A drone's camera tilts in flight from level to straight down. This part holds the camera and turns with it.

Datum: the tilt axis, at the middle of the camera; the lens looks forward. Left and right are as seen from the front.

- Camera module: a body 8 mm square and 4.5 mm long, with a lens barrel 7 mm across and 7.5 mm long in front, from which the glass bulges 0.5 mm. It goes in from behind, and its flex leaves at the rear.
- Left support: a 3.2 mm bore in a wall 1.4 mm thick, centred 7.5 mm from the middle.
- Right: a servo's face 8.6 mm from the middle, with a 2 mm square shaft that reaches in to 5.8 mm from the middle. Rated torque 2.5 mN m.
- The part swings through a slot 12.6 mm wide, which is open from below up to the height of the axis. Above that, a half-round notch 11.2 mm across, open to the slot, makes room for it when level.
- The lens must not be the first thing to touch an obstacle.
- 90 degrees at 60 degrees a second. 100,000 a year.

The load is tiny: even 3 g at 10 mm from the axis needs only 0.3 mN m of the servo's 2.5. Moulded ABS is ample, so space decides the shape.

A drum 11.6 mm wide and 14 mm across turns in the slot with 0.5 mm to spare on each side. It covers much of the opening at any tilt. A snout 10.4 mm across carries the lens barrel forward through the notch, and swings down out of it into the slot. It ends 10.8 mm from the axis, 0.7 mm beyond the glass, so a bump meets the plastic first. Its mouth flares to widen the view.

The module slides in from behind through a square pocket until its body meets a shoulder, and is glued.

On the left a moulded 3 mm trunnion runs in the support. On the right a boss has a square socket, 2.05 mm wide, so the servo's shaft both drives and carries that side.

The mould draws along the line of sight and parts through the trunnions. One slide forms the square socket.

The model, in CadQuery:

```python
"""Lens carrier. Origin: on the tilt axis; the lens looks along -Y."""

import cadquery as cq

DRUM_R = 7
DRUM_W = 11.6
SNOUT_D = 10.4
SNOUT_L = 10.8
TRUNNION_D = 3
MODULE_BODY, MODULE_LENS = (8, 4.5), (7, 7.5)  # camera module: square body and lens barrel, across and long
MODULE_Y = 1.2 - SNOUT_L + MODULE_LENS[1]

half = DRUM_W / 2
origin = cq.Vector(0, 0, 0)
forward = cq.Vector(0, -1, 0)

drum = (
    cq.Workplane("XY")
    .polyline([
        (-half - 2.6, 0), (half + 2.4, 0), (half + 2.4, 2.3), (half, 2.3),
        (half - 0.3, DRUM_R), (0.3 - half, DRUM_R), (-half, 2.2), (-half - 0.8, 2.2),
        (-half - 0.8, TRUNNION_D / 2), (-half - 2.6, TRUNNION_D / 2),
    ])
    .close()
    .revolve(360, (0, 0, 0), (1, 0, 0))
)

snout = cq.Solid.makeCone(SNOUT_D / 2 + 0.1, SNOUT_D / 2 - 0.1, SNOUT_L, origin, forward)
bore = cq.Solid.makeCone(MODULE_LENS[0] / 2 + 0.03, MODULE_LENS[0] / 2 + 0.14, SNOUT_L, origin, forward)
mouth = cq.Solid.makeCone(MODULE_LENS[0] / 2, SNOUT_D / 2 - 1.1, 1, cq.Vector(0, 1 - SNOUT_L, 0), forward)

pocket = (
    cq.Workplane("XZ", origin=(0, DRUM_R + 1, 0))
    .rect(MODULE_BODY[0] + 0.3, MODULE_BODY[0] + 0.3)
    .extrude(DRUM_R + 1 - MODULE_Y, taper=0.6)
)

socket = cq.Workplane("XY", origin=(half + 1.4, 0, 0)).box(3, 2.05, 2.05)  # for the servo's square shaft

result = drum.union(cq.Workplane(obj=snout)).cut(bore).cut(mouth).cut(pocket).cut(socket)
```
